This part closes the front of a small servo motor, carries its front bearing and bolts the motor to a machine. Measure from the mounting face and the shaft axis; angles run counter-clockwise seen from behind, with 0° square to a side of the flange.
- Machine: four M5 screws on a 63 circle at 45°; pilot 40 j6, 2.5 high.
- Shaft seal 12 x 24 x 7, fitted from the front; its land on the shaft runs from 1.9 to 8.9.
- Bearing 12 x 28 x 8, front face at 10, entered from behind; a retaining ring 17.2 across turns just ahead of it.
- A clamp ring behind the bearing, held by four M3 screws on a 35 circle at 62° and every 90°.
- Housing: 55 square, joint at 9, bore 48, sealed; 2 mm dowel at radius 26.8, 250°.
- Four M3 cap screws on a 55 circle at 30° and every 90°, heads below the mounting face.
- Winding starts at 22.
- Bearing load 349 N radial. 10,000 a year.

Bearing, pilot and housing must share one axis, and there are pockets and holes all round, so I die cast it in A380 and turn the surfaces that locate something.

The flange is 55 square and 9 thick. Behind it a 47.92 mm spigot enters the housing, with a groove for a 1.5 mm O-ring. The bearing seat ends at 17.8, so the ring stands 0.2 proud and the clamp ring really presses on it, even if the bearing is 0.12 narrow. A web with a 21 mm bore separates bearing and seal and lets the retaining ring turn freely.

Four pockets between hub and spigot keep the casting's walls even, and the metal left between them takes the M3 threads. The cap screws sit in counterbores 3.3 deep, which puts 3 mm heads below the face. They leave only about 0.5 mm of wall at the flange's edge, the thinnest place on the part.

CAD program (FreeCAD, mm):

```python
"""Front shield."""

import FreeCAD as App
import Part
from FreeCAD import Vector
from math import cos, radians, sin, tan

SQUARE = 55
FLANGE_R = 4
FLANGE_T = 9
BOLT_CIRCLE, BOLT_HOLE, PILOT_D, PILOT_H = 63, 5.8, 40, 2.5
SEAL_D, SEAL_W, SEAL_AT = 24, 7, 1.5  # seat of the optional DIN 3760 seal 12 x 24 x 7, sunk until its lips ride on the 12 land either way round
SEAL_END = SEAL_AT + SEAL_W
TIE_CIRCLE = 55
TIE_ANGLE = 30
M3, M3_CORE, M3_CLEAR, M3_HEAD_BORE, HEAD_DEEP, TAP_RUN_OUT = 3, 2.5, 3.4, 6, 3.3, 0.8
DOWEL_D = 2
DOWEL_AT = 26.8
DOWEL_ANGLE = 250
DOWEL_DEEP = 4.5
CORE_D, CORE_DEEP = 3.8, 7  # cored holes in the back of the flange
LEAD_IN = 0.4
STOCK, DRAFT_OUT, DRAFT_IN, CAST_R = 0.5, 1, 3, 0.8  # die castings
FRONT_BORE = 48
SPIGOT_PLAY, SPIGOT_INSIDE = 0.08, 21.2
CORD_DEEP = 1.2
CORD_GROOVE_W = 2
CORD_GROOVE_AT = 1.5
FRONT_BEARING, FRONT_BEARING_AT = (12, 28, 8, 17.1), 10  # 6001
FRONT_BEARING_END = FRONT_BEARING_AT + FRONT_BEARING[2]
NIP = 0.2  # the outer ring stands this far out of its seat, so the plate clamps even one that is 0.12 narrow
FRONT_HUB_END = FRONT_BEARING_END - NIP
FRONT_HUB_R, FRONT_WEB_BORE, FRONT_WEB_AT, POCKET_DRAFT = 16.5, 21, 3, 2.5
PLATE_CIRCLE = 35
PLATE_ANGLE = 62
PLATE_TAP = 7.5
PLATE_BOSS = 30


def polar(r, angle):
    return r * cos(radians(angle)), r * sin(radians(angle))


def slope(length, angle):
    return length * tan(radians(angle))


BOLT_PLACES = [polar(BOLT_CIRCLE / 2, 45 + 90 * k) for k in range(4)]
TIE_PLACES = [polar(TIE_CIRCLE / 2, TIE_ANGLE + 90 * k) for k in range(4)]
CORE_PLACES = [(y, x) for x, y in TIE_PLACES]
DOWEL_PLACE = polar(DOWEL_AT, DOWEL_ANGLE)
PLATE_PLACES = [polar(PLATE_CIRCLE / 2, PLATE_ANGLE + 90 * k) for k in range(4)]


def half_section(*points):
    """A closed outline of (radius, z) points, to revolve about z."""
    corners = [Vector(r, 0, z) for r, z in points]
    return Part.Face(Part.makePolygon(corners + corners[:1]))


def spigot_profile(bore, face, way, length):
    """A spigot's outside from its root at face, with O-ring groove and lead-in."""
    r, floor = (bore - SPIGOT_PLAY) / 2, bore / 2 - CORD_DEEP
    steps = [(r, 0), (r, CORD_GROOVE_AT), (floor, CORD_GROOVE_AT), (floor, CORD_GROOVE_AT + CORD_GROOVE_W), (r, CORD_GROOVE_AT + CORD_GROOVE_W),
             (r, length - LEAD_IN), (r - LEAD_IN, length)]
    return [(radius, face + way * z) for radius, z in steps]


FRONT_BORE_PROFILE = [
    (SEAL_D / 2 + LEAD_IN, -PILOT_H), (SEAL_D / 2, LEAD_IN - PILOT_H), (SEAL_D / 2, SEAL_END), (FRONT_WEB_BORE / 2, SEAL_END),
    (FRONT_WEB_BORE / 2, FRONT_BEARING_AT), (FRONT_BEARING[1] / 2, FRONT_BEARING_AT), (FRONT_BEARING[1] / 2, FRONT_HUB_END - LEAD_IN),
    (FRONT_BEARING[1] / 2 + LEAD_IN, FRONT_HUB_END)]
PILOT_PROFILE = [(PILOT_D / 2 - LEAD_IN, -PILOT_H), (PILOT_D / 2, LEAD_IN - PILOT_H), (PILOT_D / 2, 0)]
FRONT_SPIGOT_PROFILE = spigot_profile(FRONT_BORE, FLANGE_T, 1, FRONT_HUB_END - FLANGE_T)

back, top = FLANGE_T + STOCK, FRONT_HUB_END + STOCK


def flange_outline(z):
    """The rounded square of the flange at height z, drafted from the back of the casting."""
    r = FLANGE_R - slope(back - z, DRAFT_OUT)
    c = SQUARE / 2 - FLANGE_R
    corners = []
    for k, (x, y) in enumerate([(c, c), (-c, c), (-c, -c), (c, -c)]):
        corners.append([Vector(x, y, z) + Vector(*polar(r, 90 * k + a), 0) for a in (0, 45, 90)])
    edges = []
    for k in range(4):
        edges.append(Part.Arc(*corners[k]).toShape())
        edges.append(Part.LineSegment(corners[k][2], corners[(k + 1) % 4][0]).toShape())
    return Part.Wire(edges)


def pocket_outline(start, z):
    """The curved slot of a pocket at height z, drafted from the top of the casting."""
    middle = (FRONT_HUB_R + SPIGOT_INSIDE) / 2
    w = (SPIGOT_INSIDE - FRONT_HUB_R) / 2 - slope(top - z, POCKET_DRAFT)
    sweep = 90 - PLATE_BOSS
    end = start + sweep

    def at(r, angle):
        return Vector(*polar(r, angle), z)

    start_tip = at(middle, start) + Vector(*polar(w, start - 90), 0)
    end_tip = at(middle, end) + Vector(*polar(w, end + 90), 0)
    return Part.Wire([
        Part.Arc(at(middle + w, start), at(middle + w, start + sweep / 2), at(middle + w, end)).toShape(),
        Part.Arc(at(middle + w, end), end_tip, at(middle - w, end)).toShape(),
        Part.Arc(at(middle - w, end), at(middle - w, start + sweep / 2), at(middle - w, start)).toShape(),
        Part.Arc(at(middle - w, start), start_tip, at(middle + w, start)).toShape()])


flange = Part.makeLoft([flange_outline(0), flange_outline(FLANGE_T)], True, True)
hub = half_section((0, -PILOT_H), *PILOT_PROFILE, *FRONT_SPIGOT_PROFILE, (0, FRONT_HUB_END)).revolve(Vector(0, 0, 0), Vector(0, 0, 1), 360)
shield = flange.fuse(hub).removeSplitter()
shield = shield.cut(half_section((0, -PILOT_H), *FRONT_BORE_PROFILE, (0, FRONT_HUB_END)).revolve(Vector(0, 0, 0), Vector(0, 0, 1), 360))

for k in range(4):  # four pockets between hub and spigot
    start = PLATE_ANGLE + PLATE_BOSS / 2 + 90 * k
    pocket = Part.makeLoft([pocket_outline(start, FRONT_WEB_AT), pocket_outline(start, top)], True, True)
    floor_edges = [e for e in pocket.Edges if abs(e.CenterOfMass.z - FRONT_WEB_AT) < 0.01]
    shield = shield.cut(pocket.makeFillet(CAST_R, floor_edges))

holes = []
for x, y in CORE_PLACES:
    holes.append(Part.makeCone(CORE_D / 2 - slope(CORE_DEEP, DRAFT_IN - 0.5), CORE_D / 2, CORE_DEEP, Vector(x, y, back - CORE_DEEP)))
for x, y in BOLT_PLACES:
    holes.append(Part.makeCylinder(BOLT_HOLE / 2, FLANGE_T + 2, Vector(x, y, -1)))
for x, y in TIE_PLACES:
    holes.append(Part.makeCylinder(M3_CLEAR / 2, FLANGE_T + 2, Vector(x, y, -1)))
    holes.append(Part.makeCylinder(M3_HEAD_BORE / 2, HEAD_DEEP + 1, Vector(x, y, -1)))
for x, y in PLATE_PLACES:
    holes.append(Part.makeCylinder(M3 / 2, PLATE_TAP, Vector(x, y, FRONT_HUB_END - PLATE_TAP)))
    holes.append(Part.makeCylinder(M3_CORE / 2, PLATE_TAP + TAP_RUN_OUT, Vector(x, y, FRONT_HUB_END - PLATE_TAP - TAP_RUN_OUT)))
holes.append(Part.makeCylinder(DOWEL_D / 2, DOWEL_DEEP, Vector(*DOWEL_PLACE, FLANGE_T - DOWEL_DEEP)))
for hole in holes:
    shield = shield.cut(hole)

result = shield
Part.show(result)
```
